- Closes a waterproof servo over its gears, carries the upper shaft ends and mounts the servo.
- Datum: body centre, z from the servo's base.
- Mounting: face at z = 27.7; four 4.3 mm holes on 49.5 x 10, each with a 2.1 slot to the end.
- Body below: 40 x 20, top at 27.5, with a 19 x 39 step 1.85 deep; the seal fills its lowest 0.65.
- Deck frame inside: 17.1 x 37.1 at its top, z = 29, sides at 0.5 degrees.
- Output at y = 10: bearing 13 x 3.5 from z = 35.2, up to 530 N sideways; 6 mm shaft sealed by a 1 mm cord; horn from z = 41.
- Bushes: 6.06 mm at y = -0.75, z 35 to 37.9, 420 N; 4.04 mm at y = -9.5, z 35.2 to 38.1.
- Gears: 16.8 mm at y = 10 to z = 31.45; 14.64 mm at y = -0.75 to z = 34.85.
- Four 2 mm screws from below at ±7.4, ±17.4, ending at z = 33.7.
- Label on the roof: 16 x 10.8, 0.15 thick, centred at y = -9.7, its underside at z = 39.2.
- 60,000 a year.

One moulding in PA6-GF30 gives the seats, seal faces and mounting tabs together. The mould parts under the tabs, and the outer, chamber and socket walls are drafted. The tabs, their ribs, the inner bosses and the web are drawn straight, up to 3 mm high; they must get 0.5 degrees, at most 0.03 mm a side, before the mould is cut.

The bearing seat is 12.97 mm for a light press, in a 15.8 mm boss. Bosses with 1.2 mm walls hold the bushes, and a 1.2 mm web ties all three so that the shaft loads don't bend the roof alone. Above z = 35.2 the chamber narrows to 15.2 mm, which keeps about 1.4 mm of wall inside the narrower hood.

Over the bearing, a 7.6 mm gland squeezes the shaft's cord by a fifth. At the lower edge a 1.2 mm tongue enters the body's step and presses the seal to 0.65 mm. Inside it, a tapered socket takes the deck's frame without play.

The screws form threads in 1.65 mm pilots, with just over 4 mm of full engagement. The tabs are 3 mm thick, each with a sloping rib 1.6 mm wide.

The part in build123d (millimetres):

```python
"""Top cover."""

from functools import cache
from math import radians, tan
from typing import NamedTuple
from build123d import *

CASE_W, CASE_L, CASE_R = 20, 40, 1.3
UPPER_JOINT = 27.5
DRAFT = 0.75
BORE_W, BORE_L, BORE_R = 17.2, 37.2, 1.3  # rebates in the middle case; outside the ring's step they leave a rim of 0.5
TONGUE_H, TONGUE_PLAY = 1.2, 0.06  # the top cover's tongue lies between the deck and the case's rim, on the ring
INSIDE_R = 0.4  # floors of the mouldings
SCREW_X, SCREW_Y = 7.4, 17.4
SCREW_HOLE = 2.1
OUTPUT_Y = 10
LAST_CENTRES = 10.75
CENTRES = 8.75
PIN_Y = OUTPUT_Y - LAST_CENTRES
SECOND_Y = PIN_Y - CENTRES
TAB_Z, TAB_T, TAB_W, TAB_SPAN, TAB_R = 27.7, 3, 18.5, 54.5, 2.8
MOUNT_X, MOUNT_Y, MOUNT_D, MOUNT_SLOT = 10, 49.5, 4.3, 2.1
RIB_W, RIB_H, RIB_END, RIB_TOE, RIB_BLEND = 1.6, 2, 26.1, 0.5, 0.3
LEDGE_LOW, LEDGE_HIGH, LEDGE_CREST_Y = 36.5, 39.1, 3
HOOD_Z, HOOD_W, HOOD_FOOT_W, HOOD_R, HOOD_BLEND = 39.5, 17.7, 18.2, 1, 0.25
HOOD_FOOT_Z, HOOD_FOOT_Y, HOOD_NOSE_Y, HOOD_TAIL_Y = 35.5, -19.1, -15.9, 19.6
SLOPE_Y, SLOPE_ANGLE = 14, 28
BOSS_Z, BOSS_D, BOSS_ANGLE, BOSS_BLEND = 40.5, 12.1, 37, 0.5
FIELD_Y, FIELD_DEPTH, FIELD_ANGLE = -2.3, 0.3, 30
BAY_Y, BAY_D, BAY_BLEND = -3.45, 7.3, 0.5
DIMPLE_D, DIMPLE_DEPTH = 5.4, 0.1
EDGE_R = 0.2
ROOM_W, ROOM_Z, OUTPUT_ROOM_D = 17.1, 35.2, 17.4  # gear chamber, wider round the output wheel
LOFT_W, LOFT_Y, LOFT_R, ROOF_Z = 15.2, (-15, OUTPUT_Y), 4, 37.9  # its narrow upper part
WEB_T = 1.2
PILOT_D, PILOT_DEPTH = 1.65, 6
SHAFT_HOLE, GLAND_D, GLAND_TOP = 6.2, 7.6, 39.9
DECK_Z = 21.6
FRAME_Z, FRAME_TOP = 24.6, 29  # the frame stands on a ledge of the middle case and reaches up into the top cover
FRAME_DRAFT = 0.5
HOUSING_D = 15.8


class Bush(NamedTuple):
    """A brass bush for a gear pin; knurl is the diameter over its crests, seat the bore that grips it."""

    bore: float
    seat: float
    knurl: float
    length: float


FIRST_FACE, SECOND_FACE, THIRD_FACE, OUTPUT_FACE = 0.8, 1.2, 3, 5
DECK_BUSH, CENTRE_BUSH, SECOND_BUSH = Bush(2.51, 6.8, 6.86, 1.9), Bush(2.51, 6, 6.06, 2.9), Bush(1.55, 4, 4.04, 2.9)
FLOAT, END_PLAY = 0.05, 0.15  # under each gear, and over each stack
GEAR_GAP = 0.45
LEAD_IN = 0.3
RELIEF_H = 0.2


class Bearing(NamedTuple):
    """Miniature ball bearing; land is the width of each ring's face, seat the bore that grips it."""

    bore: float
    outside: float
    width: float
    land: float
    seat: float


UPPER = Bearing(6, 13, 3.5, 0.8, 12.97)
FIRST_Z = DECK_Z + DECK_BUSH.length + FLOAT
SECOND_Z = FIRST_Z + FIRST_FACE + GEAR_GAP
OUTPUT_Z = SECOND_Z + SECOND_FACE + GEAR_GAP
THIRD_Z = OUTPUT_Z + OUTPUT_FACE + GEAR_GAP - FLOAT
GEAR_TOP = THIRD_Z + THIRD_FACE
CENTRE_BUSH_Z = GEAR_TOP + END_PLAY
UPPER_Z = ROOM_Z
GROOVE_W = 0.9
STANDING = (Align.CENTER, Align.CENTER, Align.MIN)
HANGING = (Align.CENTER, Align.CENTER, Align.MAX)
TOP_BUSHES = [(PIN_Y, CENTRE_BUSH_Z, CENTRE_BUSH), (SECOND_Y, ROOM_Z, SECOND_BUSH)]
SCREWS = [(x, y) for y in (-SCREW_Y, SCREW_Y) for x in (-SCREW_X, SCREW_X)]


def level(z):
    return Plane.XY.offset(z)


def stadium(width):
    """Outline with round ends about the two ends of the gear train."""
    with BuildSketch() as outline:
        SlotCenterToCenter(2 * OUTPUT_Y, width, rotation=90)
    return outline.sketch


def rebate(grow):
    """Outline parallel to the middle case's rebates, grow outside them."""
    with BuildSketch() as outline:
        RectangleRounded(BORE_W + 2 * grow, BORE_L + 2 * grow, BORE_R + grow)
    return outline.sketch


def frame():
    """Outline of the deck's frame at its foot; it tapers to the gear chamber's width."""
    return rebate((ROOM_W - BORE_W) / 2 + (FRAME_TOP - FRAME_Z) * tan(radians(FRAME_DRAFT)))


@cache
def top_skin():
    """The top cover's outside, as one solid."""
    half, fall = CASE_L / 2, tan(radians(SLOPE_ANGLE))
    with BuildPart() as hood:
        with BuildSketch(level(HOOD_FOOT_Z)), Locations((0, (HOOD_FOOT_Y + HOOD_TAIL_Y) / 2)):
            RectangleRounded(HOOD_FOOT_W, HOOD_TAIL_Y - HOOD_FOOT_Y, HOOD_R)
        with BuildSketch(level(HOOD_Z)), Locations((0, (HOOD_NOSE_Y + HOOD_TAIL_Y - EDGE_R) / 2)):
            RectangleRounded(HOOD_W, HOOD_TAIL_Y - EDGE_R - HOOD_NOSE_Y, HOOD_R)
        loft(ruled=True)
        split(bisect_by=Plane((0, SLOPE_Y, HOOD_Z), z_dir=(0, fall, 1)), keep=Keep.BOTTOM)
        with BuildSketch(level(HOOD_Z)) as field:  # sunken label field with its round bay and a bevelled step
            with Locations((0, FIELD_Y)):
                Rectangle(CASE_W, half, align=(Align.CENTER, Align.MAX))
            with Locations((0, BAY_Y)):
                Circle(BAY_D / 2)
            fillet([v for v in field.vertices() if abs(v.X) < BAY_D and abs(v.Y - FIELD_Y) < FLOAT], BAY_BLEND)
        extrude(amount=-FIELD_DEPTH, taper=FIELD_ANGLE, mode=Mode.SUBTRACT)
        flanks = [face for face in hood.faces() if face.bounding_box().min.Z < HOOD_FOOT_Z + FLOAT]
        fillet([e for face in flanks for e in face.edges() if e.bounding_box().min.Z > HOOD_FOOT_Z + FLOAT and e.length > 2 * FIELD_DEPTH], HOOD_BLEND)
        with Locations((0, BAY_Y, HOOD_Z - FIELD_DEPTH)):
            Cylinder(DIMPLE_D / 2, DIMPLE_DEPTH, align=HANGING, mode=Mode.SUBTRACT)
        cone = BOSS_Z - LEDGE_LOW + FIELD_DEPTH
        with Locations((0, OUTPUT_Y, BOSS_Z)):
            Cone(BOSS_D / 2 + cone * tan(radians(BOSS_ANGLE)), BOSS_D / 2, cone, align=HANGING)
        boss = hood.faces(Select.LAST).filter_by(GeomType.CONE).sort_by(SortBy.AREA)[-1]
        fillet([e for e in boss.edges() if e.bounding_box().max.Z < HOOD_Z + FLOAT], BOSS_BLEND)
        fillet(hood.edges().group_by(Axis.Z)[-1], EDGE_R)
    with BuildPart() as tabs:
        with BuildSketch(level(TAB_Z)):
            RectangleRounded(TAB_W, TAB_SPAN, TAB_R)
        extrude(amount=TAB_T)
        fillet(tabs.edges().group_by(Axis.Z)[-1], EDGE_R)
        with BuildSketch(level(TAB_Z)):  # four open holes
            with GridLocations(MOUNT_X, MOUNT_Y, 2, 2):
                Circle(MOUNT_D / 2)
            with GridLocations(MOUNT_X, TAB_SPAN, 2, 2):
                Rectangle(MOUNT_SLOT, TAB_SPAN - MOUNT_Y)
        extrude(amount=TAB_T, mode=Mode.SUBTRACT)
        with BuildSketch(Plane.YZ):  # a rib on each tab
            top = TAB_Z + TAB_T
            side = [(RIB_END, top), (RIB_END - EDGE_R, top + RIB_TOE), (half - EDGE_R, top + RIB_H)]
            Polygon(*side, *[(-y, z) for y, z in side[::-1]], align=None)
        extrude(amount=RIB_W / 2, both=True)
        fillet([e for e in tabs.edges(Select.LAST) if e.center().Z > top + FLOAT and abs(e.center().Y) > half], RIB_BLEND)
    with BuildPart() as skin:
        with BuildSketch(level(TAB_Z)):
            RectangleRounded(CASE_W, CASE_L, CASE_R)
        extrude(amount=HOOD_Z - TAB_Z, taper=DRAFT)
        with BuildSketch(Plane.YZ):  # the ledge climbs in an arc and falls again behind the boss
            with BuildLine():
                crest, tail = (LEDGE_CREST_Y, LEDGE_HIGH), (half, LEDGE_HIGH - (half - SLOPE_Y) * fall)
                TangentArc(crest, (-half, LEDGE_LOW), tangent=(-1, 0))
                Polyline((-half, LEDGE_LOW), (-half - 1, TAB_Z), (half + 1, TAB_Z), tail, (SLOPE_Y, LEDGE_HIGH), crest)
            make_face()
        extrude(amount=CASE_W, both=True, mode=Mode.INTERSECT)
        fillet([e for e in skin.edges() if e.bounding_box().min.Z > HOOD_FOOT_Z and e.bounding_box().size.X < CASE_W - CASE_R], EDGE_R)
        with BuildSketch(level(UPPER_JOINT)):
            RectangleRounded(CASE_W, CASE_L, CASE_R)
        extrude(amount=TAB_Z - UPPER_JOINT)
        with BuildSketch(level(UPPER_JOINT)):
            add(rebate(GROOVE_W - TONGUE_PLAY / 2))
        extrude(amount=-TONGUE_H, taper=FRAME_DRAFT)
        add([hood.part, tabs.part])
    return skin.part


with BuildPart() as upper_room:
    with BuildSketch(level(ROOM_Z)), Locations((0, sum(LOFT_Y) / 2)):
        RectangleRounded(LOFT_W, LOFT_Y[1] - LOFT_Y[0], LOFT_R)
    extrude(amount=ROOF_Z - ROOM_Z, taper=DRAFT)
    fillet(upper_room.edges().group_by(Axis.Z)[-1], INSIDE_R)
    with BuildSketch(level(ROOM_Z)):  # bosses for the bearing and the bushes, tied by a web
        with Locations((0, OUTPUT_Y)):
            Circle(HOUSING_D / 2)
            Rectangle(WEB_T, OUTPUT_Y - SECOND_Y, align=(Align.CENTER, Align.MAX))
        for y, _, size in TOP_BUSHES:
            with Locations((0, y)):
                Circle(size.seat / 2 + WEB_T)
        with Locations((0, PIN_Y)):
            Rectangle(CASE_W, WEB_T)
    extrude(amount=ROOF_Z - ROOM_Z, mode=Mode.SUBTRACT)
with BuildPart() as cover:
    add(top_skin())
    extrude(level(FRAME_Z) * frame(), FRAME_TOP - FRAME_Z, taper=FRAME_DRAFT, mode=Mode.SUBTRACT)
    extrude(level(FRAME_TOP) * stadium(ROOM_W), ROOM_Z - FRAME_TOP, taper=FRAME_DRAFT, mode=Mode.SUBTRACT)
    with BuildSketch(level(UPPER_JOINT - TONGUE_H)), Locations((0, OUTPUT_Y)):
        Circle(OUTPUT_ROOM_D / 2)
    extrude(amount=ROOM_Z - UPPER_JOINT + TONGUE_H, taper=FRAME_DRAFT, mode=Mode.SUBTRACT)
    add(upper_room.part, mode=Mode.SUBTRACT)
    with BuildSketch(Plane.XZ.offset(-OUTPUT_Y)):  # bearing seat, relief, ring gland with its lead-in, and shaft hole
        seat, relief, shoulder = UPPER.seat / 2, UPPER.outside / 2 - UPPER.land, UPPER_Z + UPPER.width + RELIEF_H / 2
        mouth = shoulder + RELIEF_H / 2
        Polygon((0, ROOM_Z), (seat + LEAD_IN, ROOM_Z), (seat, ROOM_Z + LEAD_IN), (seat, shoulder), (relief, shoulder), (relief, mouth),
                (GLAND_D / 2 + RELIEF_H, mouth), (GLAND_D / 2, mouth + RELIEF_H), (GLAND_D / 2, GLAND_TOP),
                (SHAFT_HOLE / 2, GLAND_TOP), (SHAFT_HOLE / 2, BOSS_Z), (0, BOSS_Z), align=None)
    revolve(axis=Axis((0, OUTPUT_Y, 0), (0, 0, 1)), mode=Mode.SUBTRACT)
    for y, z, size in TOP_BUSHES:  # seats of the bushes
        with Locations((0, y, ROOM_Z)):
            Cylinder(size.seat / 2, z + size.length - ROOM_Z, align=STANDING, mode=Mode.SUBTRACT)
            Cone(size.seat / 2 + LEAD_IN, size.seat / 2, LEAD_IN, align=STANDING, mode=Mode.SUBTRACT)
    with Locations([(x, y, FRAME_TOP) for x, y in SCREWS]):
        Cylinder(PILOT_D / 2, PILOT_DEPTH, align=STANDING, mode=Mode.SUBTRACT)
        Cone(SCREW_HOLE / 2, PILOT_D / 2, LEAD_IN, align=STANDING, mode=Mode.SUBTRACT)

result = cover.part
```
